This bracket holds the left gearmotor and wheel-encoder board under a small robot's base plate; 300 are needed a year. Take x outward from the robot's middle, y rearward and z up from the floor. The gearhead's face is at x 53 with its shaft at y 47, z 25.5, a 10 mm bush round it, and M3 threads at (y 55, z 32.5) and (y 39, z 18.5). Its body, with 11 mm corner radii, fills y 31 to 63 and z 9.5 to 37.5, inboard of the face. A tie rod with an M3 end meets the same plane at y 31, z 11. The base plate's underside is at z 41, with M3 nuts at (x 45.5, y 24) and (x 40, y 66.5), screwed from below. The encoder board's rear face lies at y 24, held by two M2 screws from the front at x 58.75 and 64.75, z 33.5. The wheel, centred at x 75.5, can push up with 40 N.

Three faces at right angles are wanted: one for the motor, one under the plate and one for the encoder. A single blank of 1.5 mm steel DC01, laser-cut and bent twice, gives all three and keeps fork and shaft in register.

The wall is 35 mm long, with a 10.5 mm hole that pilots the gearhead on its bush. The wheel's 40 N acts about 22.5 mm from the wall: 900 N mm. Across the pilot hole 24.5 mm of width remains, so the stress is 900/(24.5 × 1.5²/6) = 98 MPa, below the steel's yield of about 140 MPa even without the gearhead's stiffening.

The foot turns inward over the gearhead and runs from y 20 to 70.5. Both its screws therefore lie beyond the gearhead's ends, where a driver reaches them from below.

The ear turns outward at the wall's front edge. Its two holes are tapped M2, which gives almost four threads in 1.5 mm and needs no nuts beside the wheel.

The model, in FreeCAD:

```python
"""Left bracket. Stands where it is fitted: wall for the gearhead, foot under the base plate, ear for the encoder board."""

import FreeCAD as App
import Part
from FreeCAD import Vector


def grid(columns, rows, dx, dy):
    return [((i - (columns - 1) / 2) * dx, (k - (rows - 1) / 2) * dy) for i in range(columns) for k in range(rows)]


STEEL_T = 1.5  # chassis sheet; every inside bend radius is one thickness
CLEAR = {2: 2.4, 2.5: 2.9, 3: 3.4}  # ISO 273 medium
CUT_PLAY = 0.5  # of a laser-cut, coated hole round a bought part
BASE_Z = 41
WHEEL_D = 51
TRACK = 151
AXLE_Y, AXLE_Z = 47, WHEEL_D / 2
BOSS_END = -13.5
CODE_T = 0.5
CODE_X = TRACK / 2 + BOSS_END - CODE_T / 2
MOTOR_X = 53  # gearhead's face
BUSH_D = 10
FACE_HOLE = (8, 7)
MOTOR_SCREWS = [(AXLE_Y + k * FACE_HOLE[0], AXLE_Z + k * FACE_HOLE[1]) for k in (1, -1)]  # two of the four, as (y, z)
WALL_FRONT, WALL_REAR, WALL_LOW, WALL_R = 27, 62, 7, 12  # motor bracket
FOOT_OUTLINE = [(43, 70.5), (35, 70.5), (35, 20), (49, 20)]  # reaches past the gearhead and the tie rod
FOOT_SCREWS = [(45.5, 24), (40, 66.5)]  # from below into the base plate's clinch nuts, so that the drive drops out as one
ROD_Y = 31
ROD_Z = 11
FORK_Y = WALL_FRONT - 2 * STEEL_T  # the board's face on the bracket's ear
EAR_LOW, EAR_HIGH, EAR_X = 29.5, 37.5, 68  # carries the encoder board
CODE_BOARD_SCREWS = grid(2, 1, 6, 0)
CODE_SCREW_UP = 8


def bend(centre, first, second, width, t):
    """A quarter bend of sheet t, with inside radius t, between two radial directions."""
    axis = first.cross(second)
    middle = (first + second).normalize()
    c = centre - axis * (width / 2)
    profile = Part.Wire([
        Part.Arc(c + first * (2 * t), c + middle * (2 * t), c + second * (2 * t)).toShape(),
        Part.LineSegment(c + second * (2 * t), c + second * t).toShape(),
        Part.Arc(c + second * t, c + middle * t, c + first * t).toShape(),
        Part.LineSegment(c + first * t, c + first * (2 * t)).toShape(),
    ])
    return Part.Face(profile).extrude(axis * width)


def round_corners(plate, radius, points):
    """Rounds the edges of a plate that have their middles at the points."""
    edges = [e for e in plate.Edges if any(e.CenterOfMass.distanceToPoint(p) < 0.001 for p in points)]
    return plate.makeFillet(radius, edges)


t, outer = STEEL_T, MOTOR_X + STEEL_T
length, middle = WALL_REAR - WALL_FRONT, (WALL_REAR + WALL_FRONT) / 2

wall = Part.makeBox(t, length, BASE_Z - 2 * t - WALL_LOW, Vector(MOTOR_X, WALL_FRONT, WALL_LOW))
wall = round_corners(wall, WALL_R, [Vector(MOTOR_X + t / 2, WALL_REAR, WALL_LOW)])
wall = round_corners(wall, 3, [Vector(MOTOR_X + t / 2, WALL_FRONT, WALL_LOW)])
along_x = Vector(1, 0, 0)
wall = wall.cut(Part.makeCylinder((BUSH_D + CUT_PLAY) / 2, 3 * t, Vector(MOTOR_X - t, AXLE_Y, AXLE_Z), along_x))  # pilots the gearhead
for y, z in MOTOR_SCREWS + [(ROD_Y, ROD_Z)]:
    wall = wall.cut(Part.makeCylinder(CLEAR[3] / 2, 3 * t, Vector(MOTOR_X - t, y, z), along_x))

foot_bend = bend(Vector(MOTOR_X - t, middle, BASE_Z - 2 * t), Vector(1, 0, 0), Vector(0, 0, 1), length, t)

outline = [(MOTOR_X - t, WALL_FRONT), (MOTOR_X - t, WALL_REAR)] + FOOT_OUTLINE
points = [Vector(x, y, BASE_Z - t) for x, y in outline]
foot = Part.Face(Part.makePolygon(points + points[:1])).extrude(Vector(0, 0, t))
foot = round_corners(foot, 2, [Vector(x, y, BASE_Z - t / 2) for x, y in FOOT_OUTLINE])
for x, y in FOOT_SCREWS:
    foot = foot.cut(Part.makeCylinder(CLEAR[3] / 2, 3 * t, Vector(x, y, BASE_Z - 2 * t)))

ear_bend = bend(Vector(outer + t, WALL_FRONT, (EAR_LOW + EAR_HIGH) / 2), Vector(-1, 0, 0), Vector(0, -1, 0), EAR_HIGH - EAR_LOW, t)

ear = Part.makeBox(EAR_X - outer - t, t, EAR_HIGH - EAR_LOW, Vector(outer + t, FORK_Y, EAR_LOW))
ear = round_corners(ear, 1, [Vector(EAR_X, FORK_Y + t / 2, z) for z in (EAR_LOW, EAR_HIGH)])
for x, z in CODE_BOARD_SCREWS:
    place = Vector(CODE_X + x, FORK_Y - t, AXLE_Z + CODE_SCREW_UP + z)
    ear = ear.cut(Part.makeCylinder(2 / 2, 3 * t, place, Vector(0, 1, 0)))  # M2

result = wall.multiFuse([foot_bend, foot, ear_bend, ear]).removeSplitter()
Part.show(result)
```
